Two toothed discs, 13 mm apart, make the wheel that drives a small robot's link track; this is the disc nearer the motor, and 2,000 are needed a year. The track wraps about half of the wheel: its knuckles, of 3.2 mm diameter, lie on a 22.8 mm radius about the wheel's axis, spaced evenly at 19 to a full turn, and the links leave a slot about 3.3 mm wide for the disc's teeth. Three M3 screws on a 9 mm radius, 120° apart, join it to pillars 4.7 mm across flats, and a 10 mm hub with a flat 4.2 mm off the axis, facing the first screw, brings in up to 0.3 N·m. One tooth points at that screw, and all teeth must line up with those of the other disc, which has a 1.5 mm hole on the same line at 17.5 mm radius. The floors are dry and dusty.

A flat disc can be laser cut in one pass with its teeth, windows and keyed bore, so no gear cutting is needed. Aluminium 5052-H32 at 2 mm leaves about 1.3 mm of side play in the links' slot.

The seats between the teeth are rounded to about 2.3 mm radius, wider than the 1.6 mm knuckle, so that it rolls in freely. Their bottoms lie at 21.05 mm radius, 0.13 mm below the knuckle. The tips reach 24.2 mm, past the knuckles' centres, and are 1.2 mm wide.

The bore is 10.3 mm with a flat at 4.35 mm, which leaves 0.15 mm all round the hub. At stall the hub turns through this play until the edge of its flat bears on the disc's, 2.5 mm from the middle, and takes 0.3 N·m / 2.5 mm = 120 N.

Three windows save weight and leave a rim 3.25 mm wide below the seats. The 5.5 mm spokes run through the screw holes. A pin through the 1.5 mm hole holds both discs in line while the screws are tightened.

The model, in build123d:

```python
"""Inner drive plate."""

from math import asin, cos, degrees, radians, sin
from build123d import *

M3_CLEAR = 3.3
TEETH = 19
TOOTH_ANGLE = 360 / TEETH
PLATE_T, TIP_R, TIP_W, ROOT_R, SEAT_R = 2, 24.2, 1.2, 21.05, 2.3
SPOKE_W, WINDOW_IN_R, WINDOW_OUT_R, WINDOW_CORNER = 5.5, 9.4, 17.8, 2
BOLT_R = 9
INDEX_R, INDEX_D = 17.5, 1.5  # a pin through these holes keeps the teeth of two plates in line while their screws are tightened
HUB_D = 10
HUB_FLAT = 4.2
HUB_PLAY = 0.3


def polar(r, angle):
    return r * cos(radians(angle)), r * sin(radians(angle))


def tooth_flank():
    """The tip's corner of the tooth on +x, and the point where its straight flank runs into the round seat."""
    corner = Vector(TIP_R, TIP_W / 2)
    seat = Vector(polar(ROOT_R + SEAT_R, TOOTH_ANGLE / 2))
    reach = corner - seat
    swing = 90 - degrees(asin(SEAT_R / reach.length))
    return corner, seat + reach.normalized().rotate(Axis.Z, -swing) * SEAT_R


def toothed_outline(centre_d, flat=None):
    corner, foot = tooth_flank()
    flip = lambda p: Vector(p.X, -p.Y)
    with BuildSketch() as windows:
        Circle(WINDOW_OUT_R)
        Circle(WINDOW_IN_R, mode=Mode.SUBTRACT)
        with PolarLocations(WINDOW_OUT_R / 2 + 1, 3):
            Rectangle(WINDOW_OUT_R, SPOKE_W, mode=Mode.SUBTRACT)
        fillet(windows.vertices(), WINDOW_CORNER)
    with BuildSketch() as outline:
        with BuildLine():
            for k in range(TEETH):
                turned = lambda p, more=0: p.rotate(Axis.Z, (k + more) * TOOTH_ANGLE)
                Polyline(turned(flip(foot)), turned(flip(corner)), turned(corner), turned(foot))
                ThreePointArc(turned(foot), turned(Vector(ROOT_R, 0), 0.5), turned(flip(foot), 1))
        make_face()
        add(windows.sketch, mode=Mode.SUBTRACT)
        with PolarLocations(BOLT_R, 3):
            Circle(M3_CLEAR / 2, mode=Mode.SUBTRACT)
        with Locations((INDEX_R, 0)):
            Circle(INDEX_D / 2, mode=Mode.SUBTRACT)
        Circle(centre_d / 2, mode=Mode.SUBTRACT)
        if flat:
            with Locations((flat + 0.5, 0)):
                Rectangle(1, 0.6 * centre_d)
    return outline.sketch


outline = toothed_outline(HUB_D + HUB_PLAY, HUB_FLAT + HUB_PLAY / 2)

with BuildPart() as plate:
    extrude(outline, PLATE_T)

result = plate.part
```
